A piston measures salad inside this cylinder. Staff take the cylinder out by hand every day. 48 a year.

Heights are from the underside of the shelf that it hangs under:

- Piston: 82.3 mm in diameter, 45 mm long, stroke 178 mm. Its lower face moves from -199 to -21. Seals sit 12 and 33 mm above that face.
- Shelf: 15 mm thick, hole 94 mm.
- Valve block on the shelf: socket 92.2 mm in diameter, 12 mm deep, to be sealed with a 3 mm cord ring.
- A fork 10 mm thick, with slots 90.6 mm wide, presses upward from -22 to -12 and holds the cylinder against the shelf.
- Rod guides below end at -253; the cylinder must drop clear of the socket and the shelf. It then slides out sideways with its piston, over the head of the piston's rod, which reaches up to -231 at the bottom of the stroke.
- Pressure 2.5 bar, up to 11 bar if an outlet blocks.
- Acid dressings, 4 °C, daily washing.

Acid dressings call for 316. I turn and bore the cylinder from hollow bar, with an 82.6 mm bore for the 82.3 mm piston.

A 100 mm collar, 12 mm high, rests under the shelf; the fork lifts it from below. The 90 mm barrel passes the fork's slots. Above the collar a 92 mm spigot rises 26.8 mm and stops 0.2 mm short of the socket's end, so the collar seats first. Its groove squeezes the 3 mm ring to 2.4 mm.

The barrel ends at -195. The lower seal then stays in the full bore at the bottom of the stroke, and the cylinder can drop its 27 mm, to -222, with 31 mm to spare over the guides. On its way out it passes 9 mm above the rod's head, so it must not be made longer by more than that. Both mouths are tapered to lead the seals in.

Where it holds pressure, the wall is thinnest at the groove, 2.4 mm. Even 11 bar gives only 1.1 x 41.3 / 2.4 = 19 MPa there.

CAD program (FreeCAD, mm):

```python
"""Dosing cylinder. z = 0 on top of its collar."""

import FreeCAD as App
import Part
from FreeCAD import Vector

BORE = 82.6
BARREL_OD, CYLINDER_L, SPIGOT, SOCKET, COLLAR_D, COLLAR_H = 90, 195, 92, 12, 100, 12
CYLINDER_SEAL_Z = 21
SHELF = 15


def half_section(*points):
    """The section (r, z) of a turned piece."""
    corners = [Vector(x, 0, z) for x, z in points]
    return Part.Face(Part.makePolygon(corners + corners[:1]))


b, r, c, s, low, top = BORE / 2, BARREL_OD / 2, COLLAR_D / 2, SPIGOT / 2, -CYLINDER_L, SHELF + SOCKET - 0.2
groove = [(s, CYLINDER_SEAL_Z - 2), (s - 2.3, CYLINDER_SEAL_Z - 2), (s - 2.3, CYLINDER_SEAL_Z + 2), (s, CYLINDER_SEAL_Z + 2)]
section = half_section((b + 1, low), (r - 0.5, low), (r, low + 0.5), (r, -COLLAR_H), (c, -COLLAR_H), (c, 0), (s, 0), *groove,
                       (s, top - 1), (s - 1, top), (b + 1, top), (b, top - 2.5), (b, low + 2.5))
cylinder = section.revolve(Vector(0, 0, 0), Vector(0, 0, 1), 360)

result = cylinder
Part.show(result)
```
